Glue drips must not reach the rails and screw under a moving table, so a fixed cover lies over them while the table's saddle travels round it. From the deck's top and the front pedestal's front face: the pedestals' necks are 106 wide and end 23.5 up, with their top front edges bevelled 1.5 to clear a bend, the rear one stands from 505.9 to 521.8 back, and M3 threads at ±41.5 sit 9 up in the front face and 513.8 back in the rear neck's top. The saddle forms a tunnel 125 wide, with its floor 14 up, screw heads on it to 19 and the table's underside at 35.5; a hand may press on the cover with 20 N, and 150 a year are wanted.

The cover spans 490 mm between the necks with only 4.5 mm between its underside and the passing screw heads. A flat 1.52 mm sheet would sag 1.4 mm by its own weight and 6.5 mm more under the hand, and touch them. Lips folded down 10 mm along both sides raise its stiffness about twentyfold: 0.1 mm of sag and 0.3 mm under 20 N. They end 1 mm above the saddle's floor.

At 122 mm wide it has 1.5 mm on each side in the tunnel. The front folds down 24.7 mm to just above the deck and closes the end that faces the operator. Its screw holes are upright slots, so that the fold's tolerance doesn't lift the cover off the necks; the rear is screwed from above.

DC01 sheet is laser-cut, folded and powder-coated, which needs no tooling of its own.

The part in build123d (millimetres):

```python
"""Table axis cover. The deck's top is at z = 180, the front pedestal's front face at y = 55.12."""

import math
from functools import cache
from itertools import product as combinations_of
from build123d import *

RIGHT, LEFT, BACK, FRONT, UP, DOWN = (Vector(v) for v in ((1, 0, 0), (-1, 0, 0), (0, 1, 0), (0, -1, 0), (0, 0, 1), (0, 0, -1)))
SHEET, THIN, THICK = 1.52, 1.21, 3.04  # steel gauges
BEND_R = {SHEET: 1.6, THIN: 1.3, THICK: 3.2}  # inside radii
SHEET_R, THIN_R, THICK_R = (t + BEND_R[t] for t in (SHEET, THIN, THICK))  # outside radii
SEAM = 0.3  # gap where two sheets meet
CLEAR = {3: 3.4, 4: 4.5, 5: 5.5, 6: 6.6, 8: 9}
DECK_Z = 180
BED_L = 490
Y_MID = 316
PEDESTAL_T = 15.88
PEDESTAL_Y = [Y_MID + s * (BED_L + PEDESTAL_T) / 2 for s in (-1, 1)]
Y_COVER_W, Y_COVER_Z, Y_COVER_LIP, Y_COVER_SCREW_X, Y_COVER_SCREW_Z = 122, 205, 10, 41.5, 189


def grid(xs, ys, zs):
    """Every point that the given coordinates make."""
    return [Vector(p) for p in combinations_of(*(v if isinstance(v, (list, tuple)) else [v] for v in (xs, ys, zs)))]


def both(v, mid=0):
    return (mid - v, mid + v)


def facing(spots, way):
    return [Plane(origin=p, z_dir=way).location for p in spots]


def block(x, y, z, mode=Mode.ADD):
    with Locations((sum(x) / 2, sum(y) / 2, sum(z) / 2)):
        Box(*(abs(b - a) for a, b in (x, y, z)), mode=mode)


def pins(spots, way, d, length, mode=Mode.ADD):
    with Locations(*facing(spots, way)):
        Cylinder(d / 2, length, align=(Align.CENTER, Align.CENTER, Align.MIN), mode=mode)


def drill(spots, way, d, depth):
    pins(spots, way, d, depth, Mode.SUBTRACT)


def across(axis, at):
    """A sketch plane square to an axis, on which points are (y, z), (x, z) or (x, y), and the way in which that axis runs from it."""
    return {"x": (Plane.YZ.offset(at), RIGHT), "y": (Plane.XZ.offset(-at), BACK), "z": (Plane.XY.offset(at), UP)}[axis]


def slots(axis, span, spots, length, width, turn=0):
    plane, way = across(axis, span[0])
    with BuildSketch(plane, mode=Mode.PRIVATE) as cuts:
        with Locations(*spots):
            SlotOverall(length, width, rotation=turn)
    extrude(cuts.sketch, span[1] - span[0], dir=way, mode=Mode.SUBTRACT)


def set_back(inward, toward, t):
    return (t + BEND_R[t]) / math.tan(math.radians(inward.get_angle(toward) / 2))


def flange(a, b, inward, toward, height, t, ears=(0, 0)):
    """A bend and its leg along the outer corner a to b. The sheet runs inward from there, the leg toward; ears widen the leg to close a corner."""
    a, b, back = Vector(a), Vector(b), set_back(inward, toward, t)
    along, inside = (b - a).normalized(), (inward - toward * inward.dot(toward)).normalized()
    root, start = a + inward * back, a + toward * back
    centre = start + inside * (t + BEND_R[t])
    section = Face(Wire.make_polygon([start, start + inside * t, start + inside * t + (b - a), start + (b - a)]))
    revolve(section, Axis(centre, (start - centre).cross(root - centre)), 180 - inward.get_angle(toward))
    extrude(section, height - back, dir=toward)
    for end, way, ear in ((start, -along, ears[0]), (start + (b - a), along, ears[1])):
        if ear:
            low, high = end + toward * t, end + toward * (height - back)
            extrude(Face(Wire.make_polygon([low, high, high + inside * t, low + inside * t])), ear, dir=way)


@cache
def make_y_cover():
    w, front, rear = Y_COVER_W / 2, PEDESTAL_Y[0] - PEDESTAL_T / 2 - SHEET, PEDESTAL_Y[1] + PEDESTAL_T / 2 + 1
    with BuildPart() as cover:
        block(both(w - SHEET_R), (front + SHEET_R, rear), (Y_COVER_Z - SHEET, Y_COVER_Z))
        flange((SHEET_R - w, front, Y_COVER_Z), (w - SHEET_R, front, Y_COVER_Z), BACK, DOWN, Y_COVER_Z - DECK_Z - SEAM, SHEET, (SHEET_R, SHEET_R))
        for way in (RIGHT, LEFT):
            flange((way.X * w, front + SHEET_R, Y_COVER_Z), (way.X * w, rear, Y_COVER_Z), -way, DOWN, Y_COVER_LIP, SHEET, (1, 0))
        slots("y", (front, front + SHEET), [(x, Y_COVER_SCREW_Z) for x in both(Y_COVER_SCREW_X)], 9, CLEAR[3], 90)
        drill(grid(both(Y_COVER_SCREW_X), PEDESTAL_Y[1], Y_COVER_Z), DOWN, CLEAR[3], SHEET)
    return cover.part


result = make_y_cover()
```
